- Seals and supports the lead where it leaves a small servo's case.
- Datum: the lead's centre at the case's outer face, x outward, z up.
- The case wall is 1.4 mm thick, from x −1.4 to 0, but only 1.2 mm below z −0.75, where it is cut back from inside. Above that, its inner face is flat for 3 mm either side of the middle, then slopes inwards at 45° to the blocks round the case screws. The notch is 5.8 mm wide, from z −2.1 to 1.6, and open below. After the grommet is in, the cover closes it at z −2.1, with a flat step up to x −0.8 and the case gasket, a 0.8 mm rubber cord, from there to the outer face.
- The lead is a flat ribbon of three wires, each 1.4 mm across at 1.4 mm pitch, joined by thin webs. It is threaded through before it is soldered.
- The servo tilts, lead end first, into a closed cut-out only 1 mm longer than its case, so nothing next to the outer face may stand above the notch.
- The user bends and tugs the lead.
- Dust, splashes, some grease; −10 to 60 °C.
- 50,000 a year.

The notch is open below, so the seal has to come from squeeze when the cover closes. The neck is moulded 13% larger than the notch, about 6.55 × 4.2 mm, in NBR, which stands the grease.

A 1 mm flange on each side of the wall, 7.2 mm wide, stops the grommet from sliding in or out. The inner flange rises 1 mm above the notch and backs up the joint there. The outer one stops level with the notch, because a lip would catch when the servo tilts into its cut-out.

As drawn, the inner flange does not fit. It reaches 3.6 mm either side of the middle, where the wall is flat for only 3 mm, so each side runs up to 0.6 mm into the slope and catches as the grommet is pushed up into the notch. Before the mould is made, the flange's two upright edges on the wall side must get a bevel of 0.6 mm at 45°.

The lead passes through three joined holes of 1.25 mm, so each 1.4 mm wire is gripped by about a tenth, with a 0.5 mm slit for the webs. A nose of 6 × 3 mm runs 4.6 mm beyond the flange and keeps the wires from bending sharply at the wall.

It is compression moulded, with a lobed side core for the passage.

CAD program (CadQuery, mm):

```python
"""Grommet. Drawn at its free size. Origin: where the lead passes the outer face of the case."""

import cadquery as cq

LOWER_JOINT = 2.8
DRAFT = 1
CASE_WALL = 1.4
NOTCH_W, NOTCH_H = 5.8, 3.7
LEAD_Z, WIRE_D, WIRE_HOLE, WIRE_WEB = 4.9, 1.4, 1.25, 0.5
GROMMET_FLANGE_W, GROMMET_FLANGE_T, GROMMET_LIP, GROMMET_SQUEEZE = 7.2, 1, 1, 0.13  # the neck is 13% over its notch
NOSE_L, NOSE_W, NOSE_H = 4.6, 6, 3


def lead_passage():
    """Three lobes that squeeze the wires by a tenth, and a slit for the web between them."""
    return (
        cq.Sketch()
        .push([(-WIRE_D, 0), (0, 0), (WIRE_D, 0)])
        .circle(WIRE_HOLE / 2)
        .reset()
        .rect(2 * WIRE_D, WIRE_WEB)
        .clean()
    )


below, above = LOWER_JOINT - LEAD_Z, LOWER_JOINT + NOTCH_H - LEAD_Z

grommet = (
    cq.Workplane("YZ", origin=(GROMMET_FLANGE_T, 0, 0))
    .placeSketch(cq.Sketch().rect(NOSE_W, NOSE_H).vertices().fillet(0.8))
    .extrude(NOSE_L, taper=DRAFT)
)
for x0, x1, width, top in ((-CASE_WALL - GROMMET_FLANGE_T, -CASE_WALL, GROMMET_FLANGE_W, above + GROMMET_LIP),
                           (-CASE_WALL, 0, NOTCH_W * (1 + GROMMET_SQUEEZE), above + NOTCH_H * GROMMET_SQUEEZE),
                           (0, GROMMET_FLANGE_T, GROMMET_FLANGE_W, above)):  # no lip on top, so that the servo tilts into a bay of 41
    grommet = grommet.union(
        cq.Workplane("YZ", origin=(x0, 0, (top + below) / 2))
        .rect(width, top - below)
        .extrude(x1 - x0)
        .edges("|X")
        .fillet(0.2)
    )
grommet = grommet.cut(
    cq.Workplane("YZ").placeSketch(lead_passage()).extrude(GROMMET_FLANGE_T + NOSE_L, both=True)
)

result = grommet
```
